The wing of a hand-launched camera drone must lift 20 N in a 4 g turn, stay within an 850 mm span and carry the pusher motor. There are no ailerons, so the aircraft must roll when the rudder yaws it. From the leading edge at the centre, x runs aft, with z up from the flat hull seat, which is 40 mm wide and ends at x = 108. A 3 mm keel on the centreline, 9 mm wide ahead of x = 22, takes the hull fixings. Its top is at z = 13.5, drops to 7 ahead of x = 22, and rises to 29 inside the pylon, where it holds the motor's disc; ahead of x = 7.5 it fills the wing's nose. A straight carbon tube, 4 mm in diameter and 250 mm long, crosses at x = 38, z = 3.5. The motor's 23 mm mounting disc is centred at x = 127, z = 23, and faces aft with its axis 6.5° up; thrust is 2.3 N. Its wires go down into the hull. Flush covers 1.5 mm thick close the underside. Output is 2,000 a year.

One moulding in bead foam gives wing and motor pylon together, with no joint between them. The mould parts through the leading and trailing edges, so every pocket opens downward.

The centre panel is 258 mm wide with a 126 mm chord. The outer panels taper to 84 mm and rise 19.5°. When the rudder yaws the aircraft, that rise gives the forward wing more lift and rolls it. The span comes to 768 mm and the plan area to 8.3 dm².

Solid foam would be heavy, so bays are cored from below to a 3.2 mm upper wall, with ribs 3 to 4 mm thick between them. A web 14 mm wide stays round the tube's slot and the brace's behind it. The tube ends 4 mm short of the bend, because it can't follow it. Foam alone would carry about 0.7 N m there. Even with no bay across the bend, 20 N would press it at about 0.25 MPa at the bend and 0.3 MPa at the first bay beyond it, and bead foam of 30 g/l crushes at about 0.2 MPa. So each bend has a slot for a 3 mm plywood brace, cranked 20° to follow the underside, against the back of the tube. The brace is glued with epoxy to the tube's last 50 mm, runs 150 mm past the bend and tapers from 10 to 7 mm high, measured upright. A web 14 to 17 mm wide holds it in the outer panel, and at least 3 mm of foam stays round tube and brace. On the slope the brace is 9.4 mm deep, so at the bend it takes the whole 0.7 N m at 16 MPa, well within plywood's strength. Past its end 0.1 N m is left, which presses the foam at about 0.1 MPa. This needs a load test. The two braces, 7 g together, are asked of the keel's designer. They go in from below before the covers, and epoxy fills the 5 mm of slot that shows between the covers at each bend.

At the disc's centre the pylon is about 22 mm wide, nearly the disc's own width, and it is hollow for wires and screw heads. A groove marks an aileron line that stays uncut.

CAD program (CadQuery, mm):

```python
"""Wing.

Here x runs forward and y to the left: the leading edge at the centre is at x = 513, and the hull seat at z = 107.5.
"""

import math
import cadquery as cq

LEFT, RIGHT = 1, -1
DRAFT, SEAT_DRAFT, SHUT_OFF_DRAFT = 2, 1, 3.5
GLUE = 0.1  # bond line in foam
WALL = 3.2
WING_X, WING_Z, CHORD, WING_BREAK, DIHEDRAL, WING_EDGE = 513, 107.5, 126, 129, 19.5, 2.5  # trailing edge
TIP_X, TIP_CHORD, TIP_Y, TIP_RAKE, TIP_LIFT, WASHOUT = 506, 84, 357, 26, 1, 3
NOSE_HEIGHT = 3.6
UPPER = [(1.25, 5.6), (5, 8.1), (10, 9.9), (20, 12), (30, 12.8), (40, 12.7), (50, 11.9), (60, 10.6), (80, 6.8)]
LOWER = [(1.25, 1.9), (5, 0.8), (10, 0.25), (20, 0)]
WING_ROWS = [(0, 1), (0.99, 1), (1, 0.8), (1.005, 0.5)]  # share of the outer panel, share of the full thickness
AILERON_AT, AILERON_FROM, AILERON_GROOVE = 79, 0.15, 3.5
SPAR_X = 475
SPAR_D = 4
SPAR_LENGTH = 250
CORE_CHORD, SPAR_WEB, CENTRE_BAYS, OUTER_BAYS = (10, 72), (25.8, 37.2), [(16, 69), (72, 124)], [(0.03, 0.32), (0.335, 0.625), (0.64, 0.93)]
# Plywood brace across each bend: thickness, y of its inner end, heights at the bend and the outer end, outer end (share of the outer panel, hundredths of the chord), web round it
BRACE_THICK, BRACE_FROM, BRACE_HEIGHT, BRACE_END, BRACE_WEB = 3, 75, (10, 7), (0.594, 37), (28.8, 42.6)
SKIN_THICK, SKIN_CHORD, CENTRE_SKIN, OUTER_SKIN = 1.5, (8, 73.8), (13, 127), (0.015, 0.945)
PYLON = [(378, 12.5, 143), (400, 12.5, 141.5), (437, 11.5, 138), (460, 10, 135), (480, 8, 130), (494, 5.5, 125), (504, 2.5, 117)]
THRUST_LINE, MOTOR_X, MOTOR_Z = 6.5, 386, 130.5
PYLON_CORE, PYLON_CORE_TOP = (414, 456, 13), 130  # from x, to x, width
WELL_WIDTH, WIRE_WELL, SCREW_WELL = 13, (403.5, 120), (389, 137.2)  # for the motor's wires and its screws' heads: to x, top
MOTOR_TENON = 12
KEEL_HORN = (402, 424)
KEEL_THICK = 3
KEEL_STEPS = [(491, 121), (505.5, 114.5)]


def tan(degrees):
    return math.tan(math.radians(degrees))


MOTOR = cq.Plane(origin=(MOTOR_X, 0, MOTOR_Z), xDir=(0, 1, 0), normal=(-1, 0, tan(THRUST_LINE)))


def running(steps):
    """The running total of the steps, from 0."""
    return [sum(steps[:i]) for i in range(len(steps) + 1)]


def step_at(run, s):
    """The number of the step in which s falls."""
    return min(sum(r <= s for r in run), len(run) - 1) - 1


def faired(rows, count):
    """Rows at even steps, on curves that pass through the given ones and never overshoot them."""
    steps = [math.dist(a, b) for a, b in zip(rows, rows[1:])]
    rates = [[(v - u) / h for u, v in zip(a, b)] for a, b, h in zip(rows, rows[1:], steps)]
    slopes = [rates[0], *([2 * p * q / (p + q) if p * q > 0 else 0 for p, q in zip(a, b)] for a, b in zip(rates, rates[1:])), rates[-1]]
    run, out = running(steps), []
    for i in range(count):
        s = run[-1] * i / (count - 1)
        k = step_at(run, s)
        t, h = (s - run[k]) / steps[k], steps[k]
        out.append([(1 + 2 * t) * (1 - t) ** 2 * a + t * (1 - t) ** 2 * h * p + t * t * (3 - 2 * t) * b + t * t * (t - 1) * h * q
                    for a, b, p, q in zip(rows[k], rows[k + 1], slopes[k], slopes[k + 1])])
    return out


def arch(points, start, end, count=16):
    """A spline through evenly spaced points of a fine polyline, closed by a straight line."""
    run = running([(b - a).Length for a, b in zip(points, points[1:])])
    spots = [points[0]]
    for k in range(1, count):
        s = run[-1] * k / count
        i = step_at(run, s)
        spots.append(points[i] + (points[i + 1] - points[i]) * ((s - run[i]) / (run[i + 1] - run[i])))
    spots.append(points[-1])
    ways = [cq.Vector(*v).normalized() * (run[-1] / count) for v in (start, end)]
    curve = cq.Edge.makeSpline(spots, tangents=ways, parameters=list(range(count + 1)), scale=False)
    return cq.Wire.assembleEdges([curve, cq.Edge.makeLine(points[-1], points[0])])


def lines(corners):
    return [cq.Edge.makeLine(a, b) for a, b in zip(corners, corners[1:])]


def wing_chord(out):
    return CHORD + (TIP_CHORD - CHORD) * out


def wing_point(side, out, back, up, thin=1):
    """out is 0 at the dihedral break and 1 at the tip; back and up are in hundredths of the chord."""
    chord = wing_chord(out)
    y = WING_BREAK + (TIP_Y + TIP_RAKE * back / 100 - WING_BREAK) * out
    mid = NOSE_HEIGHT + (50 * WING_EDGE / chord - NOSE_HEIGHT) * back / 100
    rise = (y - WING_BREAK) * tan(DIHEDRAL) + out * (TIP_LIFT + TIP_CHORD * back / 100 * tan(WASHOUT))
    return cq.Vector(WING_X + (TIP_X - WING_X) * out - chord * back / 100, side * y, WING_Z + rise + chord * (mid + (up - mid) * thin) / 100)


def wing_section(side, out, thin=1):
    edge = 100 * WING_EDGE / wing_chord(out)
    around = [(99.9, edge), *UPPER[::-1], (0, NOSE_HEIGHT), *LOWER]
    steps = running([math.dist(a, b) ** 0.8 for a, b in zip(around[1:], around[2:])])
    skin = cq.Edge.makeSpline([wing_point(side, out, *p, thin) for p in around], parameters=[-11, *steps])
    return cq.Wire.assembleEdges([skin, *lines([wing_point(side, out, *p, thin) for p in (LOWER[-1], (99.9, 0), (100, edge / 2), around[0])])])


def wing_stations():
    return [(RIGHT, *row) for row in WING_ROWS[::-1]] + [(LEFT, *row) for row in WING_ROWS]


def pylon_section(x, wide, high):
    points, foot = [], WING_Z + WING_EDGE * 0.6
    for k in range(201):
        turn = k * math.pi / 200
        rise = math.sin(turn) ** 0.45 if 0 < k < 200 else 0
        points.append(cq.Vector(x, wide * (1 - 0.1 * rise) * math.copysign(abs(math.cos(turn)) ** 0.7, math.cos(turn)), foot + (high - foot) * rise))
    return arch(points, (0, -tan(DRAFT), 1), (0, -tan(DRAFT), -1))


def drafted(x0, x1, width, top, draft=DRAFT, radius=0):
    """A pocket of this size at its floor, which widens toward its mouth below the wing."""
    depth = top - (WING_Z - 1)

    def section(spread):
        sketch = cq.Sketch().rect(x1 - x0 + 2 * spread, width + 2 * spread)
        return sketch.vertices().fillet(radius + spread) if radius else sketch

    return (
        cq.Workplane("XY", origin=((x0 + x1) / 2, 0, top))
        .placeSketch(section(0), section(depth * tan(draft)).moved(cq.Location(cq.Vector(0, 0, -depth))))
        .loft(ruled=True)
    )


def aileron_groove(side):
    """The moulding's hinge groove for an aileron that this plane doesn't cut free."""
    corners = (AILERON_AT - 5, -1), (AILERON_AT - 0.5, AILERON_GROOVE), (AILERON_AT + 0.5, AILERON_GROOVE), (AILERON_AT + 5, -1)
    return cq.Solid.makeLoft([cq.Wire.makePolygon([wing_point(side, out, *p) for p in corners], close=True) for out in (AILERON_FROM, 1.02)], True)


def brace_slot(side):
    """The brace lies against the back of the tube, and follows the underside past the bend."""
    x, half, sections = SPAR_X - (SPAR_D + BRACE_THICK) / 2, (BRACE_THICK + GLUE) / 2, []
    inner, bend = (cq.Vector(x, side * y, WING_Z) for y in (BRACE_FROM, WING_BREAK - 0.5))  # clear of the wing's own edge at the bend
    outer = wing_point(side, *BRACE_END, 0)
    for foot, high, lean in ((inner, BRACE_HEIGHT[0], -1), (bend, BRACE_HEIGHT[0], 0), (outer, BRACE_HEIGHT[1], 1)):
        top = SKIN_THICK + high + GLUE
        spread = (top + 1) * tan(SEAT_DRAFT)
        corners = (-half, 0, top), (half, 0, top), (half + spread, spread, -1), (-half - spread, spread, -1)
        sections.append(cq.Wire.makePolygon([cq.Vector(x + across, foot.y + side * lean * along, foot.z + up) for across, along, up in corners], close=True))
    return cq.Solid.makeLoft(sections, True)


def wing_bay(side, ends, front, rear, centre):
    """The core between two ribs; ends are distances from the middle in the centre panel, and shares of the outer one."""
    sections = []
    for end, lean in zip(ends, (1, -1)):
        out = 0 if centre else end
        wall = 100 * WALL / wing_chord(out)

        def height(back):
            return next(a[1] + (b[1] - a[1]) * (back - a[0]) / (b[0] - a[0]) for a, b in zip(UPPER, UPPER[1:]) if back <= b[0]) - wall

        def spot(back, up):
            shift = (end - WING_BREAK) * centre + lean * up * wing_chord(out) / 100 * tan(DRAFT)
            return wing_point(side, out, back, up) + cq.Vector(0, side * shift, 0)

        roof = [spot(back, height(back)) for back in (front + 0.5, *(back for back, _ in UPPER if front < back < rear), rear - 0.5)]
        sections.append(cq.Wire.assembleEdges([cq.Edge.makeSpline(roof), *lines([roof[-1], spot(rear, -1), spot(front, -1), roof[0]])]))
    return cq.Solid.makeLoft(sections, True)


def skin_corners(side, centre):
    (front, rear), (inner, outer) = SKIN_CHORD, CENTRE_SKIN if centre else OUTER_SKIN

    def spot(end, back):
        if centre:
            return wing_point(side, 0, back, 0) + cq.Vector(0, side * (end - WING_BREAK), 0)
        return wing_point(side, end, back, 0)

    return [spot(inner, front), spot(outer, front), spot(outer, rear), spot(inner, rear)]


def skin_plane(side, centre):
    """The mean plane of the underside there; its z points up on the left wing and down on the right."""
    a, b, c, d = skin_corners(side, centre)
    normal = (c - a).cross(d - b).normalized()
    return cq.Plane((a + b + c + d) * 0.25, normal.cross(b + c - a - d) * -1, normal)


def skin_rebate(side, centre):
    plane = skin_plane(side, centre)
    corners = [plane.toLocalCoords(p) for p in skin_corners(side, centre)]
    face = cq.Face.makeFromWires(cq.Wire.makePolygon([cq.Vector(p.x, p.y, 0) for p in corners], close=True))
    outline = face.fillet2D(3, face.Vertices()).outerWire()
    place = cq.Location(plane) * cq.Location(cq.Vector(0, 0, side * SKIN_THICK))
    seat = outline.offset2D(0.3)[0].moved(place)
    wide = outline.offset2D(0.5)[0].moved(place)
    return cq.Solid.makeLoft([seat, wide.moved(cq.Location(cq.Vector(0, 0, -4)))], True)


def wing_pockets():
    """What the lower half of the mould forms in the wing."""
    rear, (body, neck) = MOTOR_X - 8, KEEL_STEPS
    single, triple = KEEL_THICK + GLUE, 3 * KEEL_THICK + GLUE
    horn = MOTOR.toWorldCoords((0, -MOTOR_TENON / 2, 0)).z + GLUE
    slots = [(rear, WIRE_WELL[0], WELL_WIDTH, WIRE_WELL[1], SHUT_OFF_DRAFT), (rear - 1, SCREW_WELL[0], WELL_WIDTH, SCREW_WELL[1], SHUT_OFF_DRAFT),
             (MOTOR_X, PYLON_CORE[0] + 2, single, horn, SEAT_DRAFT), (KEEL_HORN[0], body[0] + GLUE, single, body[1], SEAT_DRAFT),
             (body[0] - 1, neck[0] + 1, triple, neck[1], SEAT_DRAFT), (neck[0] - GLUE, WING_X + 2, triple, body[1] - 2, SHUT_OFF_DRAFT)]
    return [*(drafted(*slot) for slot in slots),
            drafted(SPAR_X - (SPAR_D + GLUE) / 2, SPAR_X + (SPAR_D + GLUE) / 2, SPAR_LENGTH + 1, WING_Z + SKIN_THICK + SPAR_D),
            drafted(*PYLON_CORE, PYLON_CORE_TOP, radius=3),
            brace_slot(LEFT), brace_slot(RIGHT),
            aileron_groove(LEFT), aileron_groove(RIGHT),
            *(wing_bay(side, ends, *chord, True) for side in (LEFT, RIGHT) for ends in CENTRE_BAYS for chord in ((CORE_CHORD[0], SPAR_WEB[0]), (SPAR_WEB[1], CORE_CHORD[1]))),
            *(wing_bay(side, ends, *chord, False) for side in (LEFT, RIGHT) for ends in OUTER_BAYS[:2] for chord in ((CORE_CHORD[0], BRACE_WEB[0]), (BRACE_WEB[1], CORE_CHORD[1]))),
            *(wing_bay(side, OUTER_BAYS[2], *CORE_CHORD, False) for side in (LEFT, RIGHT)),  # beyond the brace
            *(skin_rebate(side, centre) for side in (LEFT, RIGHT) for centre in (True, False))]


pylon = cq.Workplane(obj=cq.Solid.makeLoft([pylon_section(*row) for row in faired(PYLON, 12)]))
pylon = pylon.cut(cq.Workplane(MOTOR).rect(100, 100).extrude(30))

wing = cq.Workplane(obj=cq.Solid.makeLoft([wing_section(*station) for station in wing_stations()], True)).union(pylon)
for pocket in wing_pockets():
    wing = wing.cut(pocket)

result = wing
```
